Each wheel of a submerged pool robot turns on a fixed axle in a plastic side plate. The plate's outer face is z = 0, outwards positive.
- The plate has a 12.0 mm hole through a boss from z -9 to 6.5. It is open from both sides before assembly.
- Two bearings with 12 mm bore sit at z 6.5 to 14.5 and 22.5 to 30.5, with a loose spacer between their inner rings.
- An M5 x 10 screw with a 1 mm washer holds the bearings on from outside.
- Weight, belt pull and gear force add up to 260 N at worst, acting at z 18.5.
- The axle must not turn or pull out.
- Chlorinated or salt water.
- 80,000 a year.

Salt water calls for 316 stainless steel, and 80,000 simple headed pins a year suit cold heading. The bearing journal is then ground to 12 mm, and the end drilled and tapped.

The axle is pressed in from inside, like a wheel stud. A 16 mm head bears on the boss at z -9, so the screw's pull can't draw it out, and a rolled knurl of 12.08 mm keeps it from turning in the 12 mm hole.

The load acts 12 mm outside the boss: 260 N x 12 mm = 3.1 N m, or 18 MPa in a solid 12 mm section. The bearing therefore sets the diameter. The drilled hole stops at z 15, well short of that section.

The free end is at z 30.2, 0.3 mm inside the outer bearing's face, so the washer clamps the rings and not the axle. That clamp runs through the plastic boss and will relax a little with time.

CAD program (build123d, mm):

```python
"""Stub axle. Pressed through the plate from inside, like a wheel stud; tapped M5."""

import math
from build123d import *

BEARING_BORE = 12
HUB_IN, HUB_OUT = 6.5, 30.5
AXLE_ROOT = -9
AXLE_END, AXLE_HOLE = HUB_OUT - 0.3, (11, 14)  # depths of thread and drill


def tan(angle):
    return math.tan(math.radians(angle))


def axle_profile():
    """From the free end: the journal of the two 6001 bearings, the knurled seat and the head."""
    seat, journal = BEARING_BORE / 2 + 0.04, BEARING_BORE / 2
    return [(journal - 0.5, AXLE_END), (journal, AXLE_END - 0.5), (journal, HUB_IN - 1), (seat, HUB_IN - 2), (seat, AXLE_ROOT), (8, AXLE_ROOT), (8, AXLE_ROOT - 2.5)]


tapped, drilled = (AXLE_END - depth for depth in AXLE_HOLE)
with BuildPart() as axle:
    with BuildSketch(Plane.XZ):
        Polygon(*axle_profile(), (0, AXLE_ROOT - 2.5), (0, drilled - 2.1 / tan(59)), (2.1, drilled), (2.1, tapped), (2.5, tapped), (2.5, AXLE_END - 0.5), (3, AXLE_END), align=None)
    revolve(axis=Axis.Z)

result = axle.part
```
